On a drone that lowers a load by winch, one plate a year carries the parts that steer the line. It lies on two rail clamps and under four posts, all bolted with M3 at (±107, ±43) mm from the hub's centre. A line guide stands on it, with M3 at (90.5, 9.4) and (64.7, 42.6); a fairlead hangs below, with M3 at (35, ±17.5). The fairlead's 16 x 5 mm pulley, centred at x = 67.5, rises 3 mm above the clamps' top, and the line passes down at x = 75. A sensor lead comes up near (-61, 8). The winch drum, with its screw heads, turns 8.3 mm above the clamps. The line pulls the guide sideways 69 mm above the plate, with 35 N in use and 390 N in a hard landing, and the guide's tip has only 0.6 mm of gap to the drum.

The guide's gap decides this plate. The line pulls at a height of 69 mm, so any twist of the plate shows up at the guide's tip. Aluminium 6061-T6 is almost nine times as stiff as phenolic laminate, and 4 mm of it still leaves 4.3 mm under the drum's screw heads. I expect about 0.1 mm of lean with the load hanging, to be checked with a feeler. A hard landing pulls eleven times as hard, which makes about 1.1 mm, more than the gap of 0.6 mm: the guide's tip can then touch the drum. The winch's brake slips at about 180 N, so the drum may turn while they touch. The plate as drawn is too thin for this and must become 6 mm thick: that is 3.4 times as stiff, which brings the lean down to about 0.33 mm, and leaves 2.3 mm under the screw heads. The guide and the four posts then become 2 mm shorter, the posts are tapped 2 mm deeper at the foot, and the bolts through the plate are longer. The gap is measured again after every hard landing, before the winch runs.

The outline is a plain 224 x 96 mm rectangle, which leaves at least 5 mm from every bolt's centre to the edge. A 22 x 7 mm slot lets the pulley rise into the plate and the line pass. A 28 mm hole takes the sensor's lead. A 56 x 44 mm window, away from the guide's bolts, saves about 25 g.

All of it is flat work, so it is routed from sheet in one setting, then tumbled and anodised.

The model, in CadQuery:

```python
"""Dock plate."""

import math
import cadquery as cq

M3_CLEAR = 3.2
DOCK_T = 4
RAIL_CLAMP_T = 8
RAIL_BOLT_Y = 43
HANGER_X = 107
TRAY_W = 96
DRUM_X = 13
LINE_R = 49
DROP_X = 75  # the line comes down at DROP_X
PULLEY_D = 16
PULLEY_R = 7.5
PULLEY_B = 5
FAIRLEAD_SCREW = (35, 17.5)
GUIDE_SCREWS = ((-2, -18), (40, -18))
DOCK_PASS_X = -61
SIDES = (-1, 1)
sin, cos = lambda a: math.sin(math.radians(a)), lambda a: math.cos(math.radians(a))

GUIDE_TURN = 180 - math.degrees(math.asin(LINE_R / (DROP_X - DRUM_X)))  # the guide stands along the line's tangent, behind the drum
GUIDE_BOLTS = [(DROP_X + u * cos(GUIDE_TURN) - v * sin(GUIDE_TURN), u * sin(GUIDE_TURN) + v * cos(GUIDE_TURN)) for u, v in GUIDE_SCREWS]
FAIRLEAD_BOLTS = [(FAIRLEAD_SCREW[0], s * FAIRLEAD_SCREW[1]) for s in SIDES]

window = (
    cq.Workplane("XY")
    .box(56, 44, DOCK_T, centered=(True, True, False))
    .edges("|Z")
    .fillet(10)
    .translate((-5, 0, 0))
)

plate = (
    cq.Workplane("XY")
    .box(2 * HANGER_X + RAIL_CLAMP_T + 2, TRAY_W, DOCK_T, centered=(True, True, False))
    .edges("|Z")
    .fillet(4)
    .faces(">Z")
    .workplane(origin=(0, 0, 0))
    .rarray(2 * HANGER_X, 2 * RAIL_BOLT_Y, 2, 2)
    .hole(M3_CLEAR)
    .pushPoints(GUIDE_BOLTS + FAIRLEAD_BOLTS)
    .hole(M3_CLEAR)
    .pushPoints([(DOCK_PASS_X, 0)])
    .hole(28)
    .pushPoints([(DROP_X - PULLEY_R, 0)])
    .slot2D(PULLEY_D + 6, PULLEY_B + 2)
    .cutThruAll()
    .cut(window)
)

result = plate
```
